An inductive proximity switch on a robot must detect that a tool's aluminium coupling plate has arrived. This part is what it sees. The plate offers an 11 mm bore, 8 mm deep from the coupling face, and behind it a 6.6 mm hole through to the back. The part may not stand above the face, where the robot's half comes down. It carries no load beyond its own hold under shock and vibration, in air with coolant mist. Each plate has two, which makes 800 a year.

Inductive switches respond best to steel, and nothing here needs strength, so I take free-cutting steel and turn a plain plug from bar. It would rust in the mist, so it is nickel plated, 5 µm thick.

The plug all but fills the bore: it is 7.9 mm long and rests on the bottom. I turn it to 11.04 mm. Plating adds 0.01 mm, which leaves 0.05 mm of interference, and it needs no screw or glue. About 5.4 mm of its length grips.

Plating adds 0.01 mm to its length as well, so a plug as long as the bore is deep, 8 mm, would stand 0.01 mm above the face. At 7.9 mm, the plated top lies 0.09 mm below the face.

The lower end tapers at 15 degrees over 1.5 mm, so that it enters straight. The top edge has a 1 mm chamfer, which leaves a 9 mm flat for the switch. A punch through the 6.6 mm hole drives it out again.

CAD program (CadQuery, mm):

```python
"""Sensor target."""

import cadquery as cq

TARGET_D = 11
TARGET_CHAMFER = 1
TARGET_L = 7.9  # the bore is 8 deep, so the plated top stays below the face
TARGET_FIT_D = TARGET_D + 0.04
NOSE_L, NOSE_DROP = 1.5, 0.4  # the 15 degree lead at the lower end


def turned(*profile):
    """A solid of revolution about z from (radius, z) points."""
    return cq.Workplane("XZ").polyline(profile).close().revolve(360, (0, 0), (0, 1))


def pressed_outside(d, length, top_chamfer):
    """The outside of a piece that is pressed in, from its face at z = 0 to its lead."""
    r = d / 2
    return [(r - top_chamfer, 0), (r, -top_chamfer), (r, NOSE_L - length), (r - NOSE_DROP, -length)]


target = turned((0, 0), *pressed_outside(TARGET_FIT_D, TARGET_L, TARGET_CHAMFER), (0, -TARGET_L))

result = target
```
